A robot's claw closes when a rod pulls this part back along the claw's axis; two fingers hinge on it. Sizes in mm from the plane of the finger pivots, on the claw's axis.

- Finger pivots: 20 above and below the axis, M4 screws. Each finger is 8 thick and turns on a sleeve 8.4 long, which its screw clamps endwise. Fingers open 37.5°.
- A steel tube, 15.04 across, carries the part from behind and ends 4 ahead of the pivots.
- The rod's 9.94 stem runs through the tube. It pulls with up to 1,500 N through a thrust bearing, 10 × 18 × 5.5, whose front lies 13.5 ahead of the pivots.
- With the claw shut, a rolling spindle ends 25 behind the pivots.
- Side load: 284 N, 175 ahead of the pivots, from any direction.
- Outdoor use; 60 a year.

The side load decides this part: it tries to lever the head off its tube. I make the tube's seat as long as the room allows, 27 mm, starting 2 mm ahead of the spindle. The press-fitted tube then presses its seat with 6 × 284 N × 184.5 mm / (15 × 27²) = 29 MPa, which 7075-T6 bears easily.

The bore is 15 mm for the tube and 10 mm through the last 4 mm. That front wall passes the stem and gives the thrust bearing its face, 8 mm ahead of the pivots.

Above and below the hub stand two forks. Each has an 8.4 mm slot between 4 mm cheeks, so the screw clamps the sleeve while the finger turns with 0.2 mm of room on each side. The slots are open to the front, where the fingers swing.

At 60 a year it is milled from a block, and hard anodised all over, against the weather and the fingers' rubbing. The tube's bore is masked, to keep its press fit, and the slots measure 8.4 mm and the stem's hole 10 mm after anodising, so that the stem still turns freely.

The part in build123d (millimetres):

```python
"""Crosshead. x runs forward along the claw's axis and z up; the plane of the finger pivots lies at x = 195."""

from math import acos, sin, tan
from build123d import *

FINGER_PIVOT = (195, 20)
LINK_T = 4
SLEEVE_L = 8.4
ROD_D = 15
STEM_D = 10
QUILL_FRONT = 199
CROSSHEAD_HUB = 172
X, Y, Z = Vector(1, 0, 0), Vector(0, 1, 0), Vector(0, 0, 1)
CUT = Mode.SUBTRACT
SIDES = (1, -1)


def grid(us, vs):
    return [(u, v) for u in us for v in vs]


def across(axis):
    """The sketch plane square to an axis: (y, z) for X, (x, z) for Y, (x, y) for Z."""
    return Plane.YZ if axis == X else Plane.XZ if axis == Y else Plane.XY


def on(axis, level, spots=((0, 0),)):
    return [across(axis).from_local_coords(spot) + axis * level for spot in spots]


def facing(point, way):
    """A place at a point, with its z along way."""
    return Plane(point, x_dir=Y if abs(way.X) > 0.9 else X, z_dir=way).location


def outline(*corners):
    """A face through corners (u, v), rounded where a radius follows: (u, v, r)."""
    points, ends, edges = [Vector(*c[:2]) for c in corners], [], []
    for k, (corner, p) in enumerate(zip(corners, points)):
        if len(corner) < 3 or not corner[2]:
            ends.append((p, p))
            continue
        back, ahead = (points[k - 1] - p).normalized(), (points[(k + 1) % len(points)] - p).normalized()
        half, r = acos(back.dot(ahead)) / 2, corner[2]
        ends.append((p + back * (r / tan(half)), p + ahead * (r / tan(half))))
        edges.append(Edge.make_three_point_arc(ends[-1][0], p + (back + ahead).normalized() * (r / sin(half) - r), ends[-1][1]))
    edges += [Edge.make_line(a[1], b[0]) for a, b in zip(ends, ends[1:] + ends[:1]) if (a[1] - b[0]).length > 1e-6]
    face = Face(Wire(edges))
    return face if face.normal_at().Z > 0 else -face


def rect(u0, u1, v0, v1, r=0):
    return outline((u0, v0, r), (u1, v0, r), (u1, v1, r), (u0, v1, r))


def pad(axis, start, end, *sketches, mode=Mode.ADD):
    """Extrudes sketches along an axis."""
    extrude([Pos(axis * start) * (across(axis) * sketch) for sketch in sketches], amount=end - start, dir=axis, mode=mode)


def pocket(axis, start, end, *sketches):
    pad(axis, start, end, *sketches, mode=CUT)


def bore(points, into, *profile):
    """Holes with a profile of (diameter, depth) corners."""
    corners = [(0, 0), *profile] + [(0, profile[-1][1])] * (profile[-1][0] > 0)
    tool = Solid.revolve(Plane.XZ * outline(*[(d / 2, z) for d, z in corners]), 360, Axis.Z)
    add([facing(point, into) * tool for point in points], mode=CUT)


def drill(points, into, d, depth):
    bore(points, into, (d, 0), (d, depth))


x, z = FINGER_PIVOT
half, floor = SLEEVE_L / 2 + LINK_T, QUILL_FRONT - CROSSHEAD_HUB
arm = [(CROSSHEAD_HUB, 10, 0), (x - 8, 10, 4.2), (x - 8, z + 8, 8), (x + 8, z + 8, 8)]
with BuildPart() as head:
    pad(Y, -half, half, outline(*arm, *[(u, -v, r) for u, v, r in arm[::-1]]))
    pad(Y, -12, 12, rect(CROSSHEAD_HUB, x + 8, -10, 10))
    for s in SIDES:
        pocket(Z, *sorted((s * 10, s * (z + 8))), rect(x - 17, x + 12, -SLEEVE_L / 2, SLEEVE_L / 2, 3.2))
    bore(on(X, CROSSHEAD_HUB), X, (ROD_D + 1, 0), (ROD_D, 0.5), (ROD_D, floor), (STEM_D, floor), (STEM_D, x + 8 - CROSSHEAD_HUB))
    drill(on(Y, -half, grid([x], (-z, z))), Y, 4.1, 2 * half)

result = head.part
```
